Two of these members, set in a V, hold one motor of a quadcopter out from its body. At the root the member stands between two 2 mm decks on 25 mm standoffs, and at the tip between two 2 mm plates on 9 mm standoffs, all centred on one mid-plane; the standoffs vary by ±0.1 mm. Each plate has a slot 2.6 mm wide, 9.98 mm long at the root and 6.98 mm at the tip, with 84.5 mm between slot centres. The width given is for 2.5 mm sheet: each batch is measured, and the slots are cut 0.1 mm wider than its thickness. The motor axis lies about 20 mm beyond the tip slot and lifts each member with 10 N. It sits in the propeller's wash, must be light and must come out for repair without glue. We need 12,000 a year.

The load bends the member upward, so I stand a 2.5 mm phenolic sheet on edge and rout it. It blocks little of the wash and needs no tooling.

The depth follows the bending, from 25.2 mm at the root to 9.2 mm at the tip. By beam sums, the stress is highest at the tip, where reliefs beside the tabs leave 7.6 mm of depth: 10 N x 24 mm / 24 mm³ = 10 MPa. Between root and tip the chords are 3.7 mm high, with two posts and two diagonals between them; the rest is cut away.

Both shoulder heights exceed the standoffs by 0.2 mm, so the plates clamp the truss even when a standoff is 0.1 mm too long. The tabs are 10 and 7 mm long, 0.02 mm over their slots, so the truss stands unaided. They rise 1.8 mm and stay below the plates' outer faces. Round reliefs of 0.8 mm radius beside each tab let the shoulders seat flat.

The model, in build123d:

```python
"""Truss, drawn lying on its side: x outward from the middle of the root tab, y up from the mid-plane, z through the sheet."""

from build123d import *

PLATE_T = 2
TRUSS_T = 2.5
CORNER_R = 1.1  # least inside radius of a window
RELIEF_R = 0.8  # at the corners of tabs and slots
TAB_H, TAB_LEAD = PLATE_T - 0.2, 0.4  # a tab stays under the face of its plate; its lead-in chamfer
NIP = 0.1  # by which each shoulder stands proud of the standoffs (+/-0.1 long), so that the plates always clamp it
DECK_POST_L, POD_POST_L = 25, 9
DECK_GAP = DECK_POST_L + NIP
ROOT_H, TIP_H = DECK_POST_L + 2 * NIP, POD_POST_L + 2 * NIP  # over the shoulders
TRUSS_SPAN = 84.5  # root tab to tip tab
ROOT_TAB, TIP_TAB = 10, 7
TRUSS_HEEL, TRUSS_TOE = 11, 7.8  # beyond the tabs' middles
TAPER_FROM, TAPER_TO = 10, 76.5  # the flat shoulders reach to the edges of the plates
CHORD, ROOT_CHORD, ROOT_POST, WEB = 3.7, 4.2, 5.8, 3.7
POSTS = (31.2, 59.3)
KNEE_R, END_R = 5, 0.5  # where the taper ends, and at the four corners
BRACES = ((13.3, 32), (46.4, 31))  # where each diagonal crosses mid height, and its slope


def about_x(half):
    """A whole outline from its corners (x, y, radius) on the side of +y."""
    return half + [(x, -y, r) for x, y, r in reversed(half) if y]


def rounded(corners):
    """The polygon through corners (x, y, radius), each rounded by its radius."""
    with BuildSketch() as face:
        with BuildLine():
            FilletPolyline(*[c[:2] for c in corners], radius=[c[2] for c in corners], close=True)
        make_face()
    return face.sketch


def tab(length):
    """A tab that stands on y = 0, with its lead-ins."""
    with BuildSketch() as face:
        Rectangle(length, TAB_H, align=(Align.CENTER, Align.MIN))
        chamfer(face.vertices().group_by(Axis.Y)[-1], TAB_LEAD)
    return face.sketch


root, tip = ROOT_H / 2, TIP_H / 2
slope = (root - tip) / (TAPER_TO - TAPER_FROM)
edge = [(-TRUSS_HEEL, root, END_R), (TAPER_FROM, root, 0), (TAPER_TO, tip, KNEE_R), (TRUSS_SPAN + TRUSS_TOE, tip, END_R)]
web = [(ROOT_POST - TRUSS_HEEL, root - ROOT_CHORD, 0), (TAPER_FROM + (ROOT_CHORD - CHORD) / slope, root - ROOT_CHORD, 0), (TAPER_FROM + (root - CHORD) / slope, 0, 0)]
with BuildPart() as truss:
    with BuildSketch():
        add(rounded(about_x(edge)))
        for x, y, length in ((0, root, ROOT_TAB), (TRUSS_SPAN, tip, TIP_TAB)):
            with Locations((x, 0)), PolarLocations(0, 2), Locations((0, y)):
                add(tab(length))
                with GridLocations(length + 2 * RELIEF_R, 0, 2, 1):
                    Circle(RELIEF_R, mode=Mode.SUBTRACT)
    extrude(amount=TRUSS_T)
    with BuildSketch() as windows:
        add(rounded(about_x(web)))
        with Locations(*[(x, 0) for x in POSTS]):
            Rectangle(WEB, DECK_GAP, mode=Mode.SUBTRACT)
        with Locations(*[Pos(x, 0) * Rot(0, 0, -angle) for x, angle in BRACES]):
            Rectangle(2 * DECK_GAP, WEB, mode=Mode.SUBTRACT)
        fillet(windows.vertices(), CORNER_R)
    extrude(amount=TRUSS_T, mode=Mode.SUBTRACT)

result = truss.part
```
